The fixed foot of a small robot arm holds the first axis, its motor and the connectors. Datum: that axis (z) and the mounting face; x points forward.

- Below: four M8 on a 150 mm square; 6 mm dowels at (±50, 82).
- Top, z = 170: a flange 155 mm across, centred in a 122 mm bore, with eight M6 on a 136 mm circle. A 10 mm stop post enters 8 mm deep at (-69, 0).
- A 60 mm square servo, 108 mm long, hangs at (-116.5, 0) from z = 128 on a 62 x 84 mm plate, which goes in from above. Its belt runs at z = 137 to 146 to the axis.
- Rear, x = -160: a connector panel 126 mm wide, up to z = 150.
- Cables coil round the axis and are reached from below.
- Covers: a lid over the motor, on four M3 at 50 x 96 mm; below, a 125 mm disc, 4 mm thick and sunk in the foot, on four M3 on a 115 mm circle.
- In the opening below, two pairs of M4, 9.5 mm apart, are screwed from underneath: a cable bracket at y = 46 and two earth lugs at x = -46. A third earth lug sits outside at (-62, 88), z = 9.
- A user's bracket on each side: two M5 at x = ±37, z = 154.
- Loads: 127 N m of drive torque, about 220 N m of tilt, and rarely 30 kN on the stop post.
- Indoors; 300 a year.

A barrel for the axis and a box for the motor have to share one hollow, so the belt can pass between them. That calls for a cored casting: A356 in sand, poured upright round one main core, as 300 a year will not repay a die.

The walls are about 5 mm. The barrel widens from 155 mm at the top to about 161 mm at the foot, which gives the pattern its draft. The two bracket pads, at z = 146 to 162, overhang it by up to 15 mm and would lock in the sand, so they must be loose pieces on the pattern. The roof is 10 mm thick for the M6 threads.

A hatch of 68 x 88 mm lets the motor drop in on its plate, onto two milled ledges. A 105 mm opening below gives access to the cables.

The foot is 180 mm square and 17 mm thick under its screws. 220 N m over 150 mm, on two screws, is 0.73 kN each.

The weak spot is the stop post: 30 kN on 10 x 8 mm would be 375 MPa, too much for A356. The eight flange bolts must carry a good share by friction, and this has to be tested.

The part in CadQuery (millimetres):

```python
"""Base."""

import cadquery as cq

POCKET_DRAFT, STOCK, SPOT = 2, 2, 1.5  # SPOT: depth of a spot face in a cast floor
LEAD = 0.5
DOWEL_PLAY = 0.05
PITCH = {3: 0.5, 4: 0.7, 5: 0.8}
CLEAR = {8: 9}
MOTOR_SIDE = 60
FOOT, FOOT_T, FOOT_BOLTS = 180, 17, 150
FOOT_DOWELS, FOOT_DOWEL = [(-50, 82), (50, 82)], 6
BARREL_D, BASE_H, BASE_FLOOR, BASE_ROOF, BASE_BORE = 155, 170, 10, 160, 122
FOOT_COVE, FOOT_EDGE = 4, 2
BARREL_PAD, BARREL_PAD_Y, BARREL_PAD_Z, BARREL_PAD_HOLES = (86, 16), 79, 154, (-37, 37)  # a milled pad on each side, tapped for a user's bracket
BASE_REAR, BASE_FRAME = -160, -150
BOX_SECTION = [(66, -STOCK), (63.5, 122), (52, BASE_H + STOCK)]  # half sections are (y, z)
BOX_ROOM = [(60.5, BASE_FLOOR), (58.5, 121), (49.5, BASE_ROOF)]
BOX_OPENING = [(53, 14), (53, 118), (44, 140)]
CONNECTOR_SCREWS = [(54, 7), (58.5, 58), (58.5, 114), (37, 145)]
J1_MOTOR_X, LEDGE_Z = -116.5, 128
HATCH = (68, 88)
WELL = 104
WELL_RECESS = 126
WELL_DEPTH = 6
WELL_SCREWS = (115, 4, 3)
LID_SCREWS = (50, 96)
J1_BOLTS = (136, 8, 6)
J1_STOP_R = 69
J1_POST = (10, 35)
SHELF, SHELF_Z, SHELF_T, SHELF_HOLES = (42, 60, 22), 13, 8, [(46, -4.75), (46, 4.75)]  # two shelves reach into the well: from and to radius, width
BRACKET_SHELF, EARTH_SHELF = 90, 180
BOND_AT, BOND_FLAT = (-62, 88, 9), 24  # the outer earth screw, on a flat of the foot's far edge
J1_SLOTS = (36, 73)


def across(half):
    """A half section (y, z) and its mirror image."""
    return half + [(-y, z) for y, z in half[::-1] if y]


def polygon(points, radius):
    return cq.Sketch().polygon(points + points[:1]).vertices().fillet(radius)


def oblong(size, radius):
    return cq.Sketch().rect(*size).vertices().fillet(radius)


def level(z, x=0, y=0):
    return cq.Workplane("XY", origin=(x, y, z))


def drill(places, d, depth):
    return places.circle(d / 2).extrude(-depth)


def tap(places, thread, depth):
    """A blind thread, with its core hole drilled two pitches deeper."""
    core, end = thread - PITCH[thread], depth + 2 * PITCH[thread]
    hole = (
        cq.Workplane("XZ")
        .polyline([
            (0, 0), (thread / 2, 0), (thread / 2, -depth),
            (core / 2, -depth), (core / 2, -end), (0, -end - 0.18 * core),
        ])
        .close()
        .revolve()
        .val()
    )
    return places.eachpoint(lambda place: hole.moved(place), True)


def base_skin():
    top = BASE_H + STOCK
    side = (
        cq.Workplane("XZ")
        .polyline([(BASE_REAR - 5, -STOCK), (0, -STOCK), (0, top), (BASE_REAR + 4, top), (BASE_REAR - STOCK, 146)])
        .close()
        .extrude(FOOT, both=True)
    )
    barrel = (
        cq.Workplane("XZ")
        .polyline([(0, -STOCK), ((BARREL_D + 6.6) / 2, -STOCK), (BARREL_D / 2, top), (0, top)])
        .close()
        .revolve()
    )
    foot = (
        level(-STOCK)
        .placeSketch(oblong((FOOT, FOOT), 12))
        .extrude(FOOT_T + 1 + STOCK, taper=POCKET_DRAFT)
        .faces(">Z")
        .edges()
        .fillet(FOOT_EDGE)
    )
    pads = (
        cq.Workplane("XZ", origin=(0, 0, BARREL_PAD_Z))
        .placeSketch(oblong(BARREL_PAD, 2))
        .extrude(BARREL_PAD_Y, both=True)
    )
    return (
        cq.Workplane("YZ", origin=(BASE_REAR - 10, 0, 0))
        .polyline(across(BOX_SECTION))
        .close()
        .extrude(10 - BASE_REAR)
        .intersect(side)
        .union(barrel)
        .union(foot)
        .edges()
        .filter(
            lambda e: e.geomType() == "CIRCLE"
            and e.radius() > BARREL_D / 2
            and FOOT_T < e.startPoint().z < FOOT_T + 2
        )
        .fillet(FOOT_COVE)
        .union(pads)
    )


def base_core():
    core = (
        cq.Workplane("YZ", origin=(BASE_FRAME, 0, 0))
        .placeSketch(polygon(across(BOX_ROOM), 4))
        .extrude(-30 - BASE_FRAME)
    )
    inner, outer = MOTOR_SIDE / 2 + 1.5, 70
    for side in (1, -1):  # ledges for the J1 motor plate
        core = core.cut(
            level(LEDGE_Z - 7, (BASE_FRAME - 76) / 2, side * (inner + outer) / 2)
            .rect(-76 - BASE_FRAME, outer - inner)
            .extrude(7 + SPOT)
        )
    mouth = BASE_BORE / 2 - STOCK
    barrel = (
        cq.Workplane("XZ")
        .polyline([
            (0, -5), (WELL / 2, -5), (WELL / 2, BASE_FLOOR), ((BARREL_D - 4) / 2, BASE_FLOOR),
            ((BARREL_D - 9) / 2, BASE_ROOF), (mouth, BASE_ROOF), (mouth, BASE_H + 5), (0, BASE_H + 5),
        ])
        .close()
        .revolve()
        .edges("%CIRCLE")
        .edges(cq.selectors.RadiusNthSelector(-1))
        .chamfer(4)
    )
    hatch = level(BASE_ROOF - 1, J1_MOTOR_X).placeSketch(oblong(HATCH, 6)).extrude(BASE_H + 6 - BASE_ROOF)
    opening = (
        cq.Workplane("YZ", origin=(BASE_REAR - 10, 0, 0))
        .placeSketch(polygon(across(BOX_OPENING), 5))
        .extrude(BASE_FRAME - BASE_REAR + 10)
    )
    core = core.union(barrel).union(hatch).union(opening)
    shelf = (
        level(BASE_FLOOR, sum(SHELF[:2]) / 2)
        .placeSketch(oblong((SHELF[1] - SHELF[0], SHELF[2]), 3))
        .extrude(SHELF_Z + SHELF_T - BASE_FLOOR)
    )
    for angle in (BRACKET_SHELF, EARTH_SHELF):
        core = core.cut(shelf.rotate((0, 0, 0), (0, 0, 1), angle))
    return core


base = base_skin().cut(base_core())

# the bottom, top and rear are machined flat
base = base.intersect(level(0, BASE_REAR + 200).rect(400, 400).extrude(BASE_H))

# side pads
base = base.cut(
    tap(cq.Workplane("XZ", origin=(0, -BARREL_PAD_Y, BARREL_PAD_Z)).pushPoints([(x, 0) for x in BARREL_PAD_HOLES]), 5, 9)
)
base = base.cut(
    tap(cq.Workplane("ZX", origin=(0, BARREL_PAD_Y, BARREL_PAD_Z)).pushPoints([(0, x) for x in BARREL_PAD_HOLES]), 5, 9)
)

# J1 seat with a lead-in chamfer, its bolts and stop post
roof = BASE_H - BASE_ROOF
seat = (
    cq.Workplane("XZ")
    .polyline([
        (0, BASE_H), (BASE_BORE / 2 + LEAD, BASE_H), (BASE_BORE / 2, BASE_H - LEAD),
        (BASE_BORE / 2, BASE_ROOF), (0, BASE_ROOF),
    ])
    .close()
    .revolve()
)
base = base.cut(seat)
base = base.cut(drill(level(BASE_H).polarArray(J1_BOLTS[0] / 2, 180 / J1_BOLTS[1], 360, J1_BOLTS[1]), J1_BOLTS[2], roof))
base = base.cut(drill(level(BASE_H, -J1_STOP_R), J1_POST[0] + DOWEL_PLAY, roof))

# foot bolts and dowels
base = base.cut(drill(level(FOOT_T).rarray(FOOT_BOLTS, FOOT_BOLTS, 2, 2), CLEAR[8], FOOT_T))
base = base.cut(drill(level(FOOT_T + 2).rarray(FOOT_BOLTS, FOOT_BOLTS, 2, 2), 17, 2))
base = base.cut(drill(level(FOOT_T + 2).pushPoints(FOOT_DOWELS), FOOT_DOWEL + DOWEL_PLAY, FOOT_T + 2))

# J1 motor plate
base = base.cut(
    level(LEDGE_Z, J1_MOTOR_X).placeSketch(oblong((HATCH[0] - 1, HATCH[1] - 1), 6.5)).extrude(SPOT + 1)
)
base = base.cut(drill(level(LEDGE_Z, J1_MOTOR_X).rarray(*J1_SLOTS, 2, 2), 4, 7))

# lid and connector plate screws
base = base.cut(tap(level(BASE_H, J1_MOTOR_X).rarray(*LID_SCREWS, 2, 2), 3, 6))
rear = cq.Plane(origin=(BASE_REAR, 0, 0), xDir=(0, -1, 0), normal=(-1, 0, 0))
base = base.cut(tap(cq.Workplane(rear).pushPoints(across(CONNECTOR_SCREWS)), 3, 7))

# well and its shelves
base = base.cut(level(0).circle(WELL_RECESS / 2).extrude(WELL_DEPTH))
base = base.cut(level(0).circle((WELL + 1) / 2).extrude(SHELF_Z))
shelf_holes = drill(level(SHELF_Z + SHELF_T).pushPoints(SHELF_HOLES), 4, SHELF_T)
for angle in (BRACKET_SHELF, EARTH_SHELF):
    base = base.cut(shelf_holes.rotate((0, 0, 0), (0, 0, 1), angle))

# outer earth screw
base = base.cut(
    level(0, BOND_AT[0], BOND_AT[1] + 15).placeSketch(oblong((BOND_FLAT + 20, 30), 10)).extrude(FOOT_T + STOCK)
)
base = base.cut(tap(cq.Workplane("ZX", origin=BOND_AT).pushPoints([(0, 0)]), 4, 8))

base = base.cut(
    drill(level(BASE_FLOOR).polarArray(WELL_SCREWS[0] / 2, 180 / WELL_SCREWS[1], 360, WELL_SCREWS[1]), WELL_SCREWS[2], BASE_FLOOR)
)

result = base
```
